Petrol is filled through the bottom of a pocket lighter, and this piece closes the hole against 20 kPa. Taking the seat for the seal as datum, the base has a Ø9.2 recess that opens 2.7 mm below and an M7 × 0.5 thread that runs 2.7 mm up. The seal is a flat nitrile washer, 6 × 9 × 0.5 mm, to be squeezed to 0.4 mm and not lost when the cap is off. The owner turns the cap by a folding bow of 1.2 mm wire, whose two inward tips, each 1.9 mm long on one line, are its hinge; folded, the bow must stay put and inside the recess. Make 300 a year.

The whole cap has 2.3 mm below the squeezed washer, and must hold flange, hinge and bow in it. The flange is Ø9 × 0.75 mm and covers the washer. Under it a hub 1.45 mm high carries the bow, so the cap ends 0.1 mm inside the recess.

The hub is 4.5 mm long and 2.6 mm wide, with one groove along it for both tips. The bow is laid in from below, then the groove's lips are staked down to a 0.7 mm mouth. They pinch the wire by 0.02 mm, so it turns stiffly and stays folded.

Above the flange a Ø6 neck, 0.9 mm long, holds the washer behind the larger thread, so it stays on the cap. The thread runs on to 3.1 mm, about four turns, with a 0.35 mm lead chamfer.

The cap is turned from nickel silver, its hub milled, and silver plated.

The part in FreeCAD (millimetres):

```python
"""Fuel cap. The folding bow (the key) lies in a groove along the hub, whose lips are staked down on it until it turns stiffly and stays folded.

z = 0 is the flange's upper face, 0.4 mm below the seat for the seal when the cap is shut; +z runs up into the tank.
"""

import FreeCAD as App
import Part
from FreeCAD import Vector

RELIEF = 0.9
FILLER_D = 7
CAP_SHANK = 3.1
SEAL_BORE = 6
CAP_D = 9
CAP_FLANGE = 0.75
CAP_LEAD = 0.35
HUB_D, HUB_WIDTH, HUB_HEIGHT, HUB_MOUTH = 4.5, 2.6, 1.45, 0.7
KEY_WIRE = 1.2
KEY_PINCH = 0.02
KEY_DROP = CAP_FLANGE + KEY_WIRE / 2 + 0.1


def turned(*outline):
    """A round piece about z, from its half section as (diameter, z)."""
    points = [Vector(d / 2, 0, z) for d, z in outline]
    section = Part.Face(Part.makePolygon(points + points[:1]))
    return section.revolve(Vector(0, 0, 0), Vector(0, 0, 1), 360)


staked = True

wire, groove = KEY_WIRE / 2, KEY_WIRE - KEY_PINCH if staked else KEY_WIRE
cap = turned((0, -CAP_FLANGE), (CAP_D, -CAP_FLANGE), (CAP_D, 0), (SEAL_BORE, 0), (SEAL_BORE, RELIEF), (FILLER_D, RELIEF),
             (FILLER_D, CAP_SHANK - CAP_LEAD), (FILLER_D - 2 * CAP_LEAD, CAP_SHANK), (0, CAP_SHANK))
hub_bottom = -CAP_FLANGE - HUB_HEIGHT
hub = Part.makeCylinder(HUB_D / 2, HUB_HEIGHT, Vector(0, 0, hub_bottom)).common(
    Part.makeBox(HUB_WIDTH, CAP_D, CAP_D, Vector(-HUB_WIDTH / 2, -CAP_D / 2, -CAP_D / 2))
)

left = Vector(-groove / 2, -HUB_D, -KEY_DROP)
right = Vector(groove / 2, -HUB_D, -KEY_DROP)
bed = Part.Arc(right, Vector(0, -HUB_D, -KEY_DROP - groove / 2), left).toShape()
sides = Part.makePolygon([left, left + Vector(0, 0, wire), right + Vector(0, 0, wire), right])
key_groove = Part.Face(Part.Wire([bed] + sides.Edges)).extrude(Vector(0, 2 * HUB_D, 0))
mouth = HUB_MOUTH if staked else groove
key_groove = key_groove.fuse(
    Part.makeBox(mouth, 2 * HUB_D, HUB_HEIGHT, Vector(-mouth / 2, -HUB_D, -KEY_DROP - HUB_HEIGHT))
)

cap = cap.fuse(hub).cut(key_groove).removeSplitter()
if staked:
    rims = [
        e for e in cap.Edges
        if abs(e.CenterOfMass.z - hub_bottom) < 1e-4
        and abs(abs(e.CenterOfMass.x) - HUB_WIDTH / 2) < 1e-4
    ]
    cap = cap.makeChamfer(0.4, rims)

result = cap
Part.show(result)
```
